A laser cutter's head slide carries a tall cover that hides its motor and hoses, and this part is the cover's front and sides. Datum is the rear face of the slide's mast, at its top edge and middle. The mast is 135 mm wide; a chain drops its leads in from above, reaching 59 mm forward. A second shell closes the back 142 mm behind, the roof, which lies 30 mm lower, and the far side from 25 mm behind. The cover rises and falls through an opening 146 mm wide, from 145 mm behind to 77 mm in front. At the top of travel the carriage lid is 260 mm below the datum; at the bottom, fixed shoulders are 284 mm below, with a 132 mm wide neck inside. It meets dust and quick starts; 300 a year.

The opening outside and the neck inside leave little room, so the walls must be thin and straight. I use 2 mm DC01, folded to 140 mm outside. That leaves 3 mm to the opening on each side, 2 mm to the neck and 0.5 mm to the mast.

The height is 263 mm. At the top of travel the lower edge is still 3 mm below the lid's face, so no gap opens; at the bottom it stops 21 mm above the shoulders.

A front wall and two cheeks come from one blank, with 10 mm inside radii at the front corners. The near cheek runs the full 216 mm back, but the far one only 99 mm. With the short cheek bent first, it clears the press brake's punch across the 140 mm front while the long one is bent. Two long cheeks would foul it.

The top stays open at the front for the leads, and the cheeks' upper edges slope down 30 mm to meet the roof. There are no holes: the second shell is welded on and carries the fixings.

CAD program (FreeCAD, mm):

```python
"""Top cap."""

import math
import FreeCAD as App
import Part
from FreeCAD import Vector

SHEET = 2
PLATE = 15
BLOCK_25 = (48, 84, 40, 5.5, 35, 6)
BLOCK_15 = (34, 61, 28, 4.3, 26, 4)
ALU_PLATE = 18
BEAM_X = 1490
BEAM_W = 180
BEAM_SEAT = 6
CARRIAGE_Y = -280
BEAM_FACE = BEAM_X + BEAM_W / 2 + BEAM_SEAT
BODY_X = BEAM_FACE + BLOCK_25[2]
BODY_FACE = BODY_X + ALU_PLATE
RIB_H = 17
SLIDE_X = BODY_FACE + RIB_H + BLOCK_15[2]
SLIDE_FACE = SLIDE_X + PLATE
TOP_CAP_X, TOP_CAP_HALF, TOP_CAP_Z, TOP_CAP_R, MAST_Z = (1562, 1778), 70, (1505, 1738), 10, (1295, 1768)
TOP_CAP_SEAM = SLIDE_FACE - 25
DATUM = {
    "mast": Vector(SLIDE_FACE, CARRIAGE_Y, MAST_Z[1]),
}

(back, front), (low, high) = TOP_CAP_X, TOP_CAP_Z
near, far = CARRIAGE_Y - TOP_CAP_HALF, CARRIAGE_Y + TOP_CAP_HALF
skin = TOP_CAP_R + SHEET
bend_x = front - skin


def line(a, b):
    return Part.LineSegment(Vector(*a, low), Vector(*b, low)).toShape()


def bend(y, side, radius):
    """A quarter circle about (bend_x, y), from the side wall to the front wall."""
    k = radius * math.sqrt(0.5)
    return Part.Arc(
        Vector(bend_x, y + side * radius, low),
        Vector(bend_x + k, y + side * k, low),
        Vector(bend_x + radius, y, low),
    ).toShape()


# channel section, with the far side ending at the seam
section = Part.Wire([
    line((back, near), (bend_x, near)),
    bend(near + skin, -1, skin),
    line((front, near + skin), (front, far - skin)),
    bend(far - skin, 1, skin),
    line((bend_x, far), (TOP_CAP_SEAM, far)),
    line((TOP_CAP_SEAM, far), (TOP_CAP_SEAM, far - SHEET)),
    line((TOP_CAP_SEAM, far - SHEET), (bend_x, far - SHEET)),
    bend(far - skin, 1, TOP_CAP_R),
    line((front - SHEET, far - skin), (front - SHEET, near + skin)),
    bend(near + skin, -1, TOP_CAP_R),
    line((bend_x, near + SHEET), (back, near + SHEET)),
    line((back, near + SHEET), (back, near)),
])
channel = Part.Face(section).extrude(Vector(0, 0, MAST_Z[1] - low))

# space above the sloping brow and the lower top edge behind it
brow = [(SLIDE_FACE, MAST_Z[1]), (TOP_CAP_SEAM, high), (back, high), (back, MAST_Z[1])]
outline = Part.makePolygon([Vector(x, near, z) for x, z in brow + brow[:1]])
above = Part.Face(outline).extrude(Vector(0, far - near, 0))

# the piece about its own datum
result = channel.cut(above).removeSplitter().translated(-DATUM["mast"])
Part.show(result)
```
